Two small cameras sit back to back on the axis of a hollow post in a vehicle; one reads the floor, the other looks up. They need a common carrier across the post's upper end.

- Post: 126 mm bore, 150 mm outside, with four M5 threads on a 138 mm circle at 45°, 135° and so on.
- Round the post, flush with its end, lies a bearing. Its inner ring stands still; everything beyond 162 mm diameter turns.
- Cameras: 50 x 50 mm, 170 g, held by two M4 screws 64 mm apart. The upper one's screws lie along x, the lower one's along y. Neither has room for loose nuts.
- The lower camera's 5 mm lead must come up through the carrier, 50 mm from the axis on x, without chafing.
- 50 a year.

Two 170 g cameras hardly load anything, so a flat disc of 3 mm aluminium 5052, laser-cut, does the job and needs no bending.

The disc is 160 mm across. That covers the post's end and laps 5 mm over the bearing's resting inner ring, yet stays inside the 162 mm where parts turn. Four 5.5 mm holes take the M5 screws.

For the cameras there are four 5.4 mm holes, 32 mm out on x and on y, for pressed-in M4 nuts. One pair goes in from below and the other from above, so each camera is screwed on from its own side. The crossed pairs keep the nuts out of each other's way.

A 12 mm hole at 50 mm on x takes a rubber grommet for the lead. It lies just outside the upper camera's foot.

CAD program (build123d, mm):

```python
"""Camera bridge."""

import math
from collections import namedtuple
from build123d import *

def polar(radius, angle, centre=(0, 0)):
    return centre[0] + radius * math.cos(math.radians(angle)), centre[1] + radius * math.sin(math.radians(angle))


def circle_of(d, count, first=None, centre=(0, 0)):
    """A bolt circle; it begins half a step from the first axis unless told otherwise."""
    return [polar(d / 2, (180 / count if first is None else first) + 360 * k / count, centre) for k in range(count)]


def corners(u, v, centre=(0, 0)):
    """Places at plus and minus u and v; two of them if one is 0."""
    return [(centre[0] + a, centre[1] + b) for a in sorted({-u, u}) for b in sorted({-v, v})]


CLEAR = {3: 3.4, 4: 4.5, 5: 5.5, 6: 6.6, 8: 9, 10: 11, 12: 13.5, 16: 17.5, 20: 22}
CLINCH_HOLE = 5.4
Grommet = namedtuple("Grommet", "hole panel bore rim lip")
MIDDLE = [(0, 0)]
BRIDGE_SCREWS = circle_of(138, 4)
BRIDGE_T = 3
BRIDGE_GROMMET, BRIDGE_LEAD_AT = Grommet(12, BRIDGE_T, 8, 16, 2), (50, 0)
Unit = namedtuple("Unit", "label width depth height bolt grams finish fins")
EAR = 14
CAMERA = Unit("code-reading camera 24 V 4 W with ring light", 50, 50, 34, 4, 170, "black paint", 0)


def spot(axis, u, v, w):
    return Vector({"X": (w, u, v), "Y": (u, w, v), "Z": (u, v, w)}[axis])


def station(axis, w):
    return {"X": Plane.YZ.offset(w), "Y": Plane.XZ.offset(-w), "Z": Plane.XY.offset(w)}[axis]


def boss(d, w0, w1, at=MIDDLE, axis="Z", mode=Mode.ADD):
    with BuildSketch(station(axis, w0)) as rounds:
        with Locations(*at):
            Circle(d / 2)
    extrude(rounds.sketch, w1 - w0, dir=spot(axis, 0, 0, 1), mode=mode)


def hole(d, w0, w1, at=MIDDLE, axis="Z"):
    boss(d, w0, w1, at, axis, Mode.SUBTRACT)


def ears(unit, centre=(0, 0), upright=False):
    reach = (unit.width + EAR) / 2 + (unit.bolt > 6)
    return corners(0, reach, centre) if upright else corners(reach, 0, centre)


with BuildPart() as bridge:
    boss(160, 0, BRIDGE_T)
    hole(BRIDGE_GROMMET.hole, 0, BRIDGE_T, [BRIDGE_LEAD_AT])
    hole(CLEAR[5], 0, BRIDGE_T, BRIDGE_SCREWS)
    hole(CLINCH_HOLE, 0, BRIDGE_T, ears(CAMERA) + ears(CAMERA, upright=True))

result = bridge.part
```
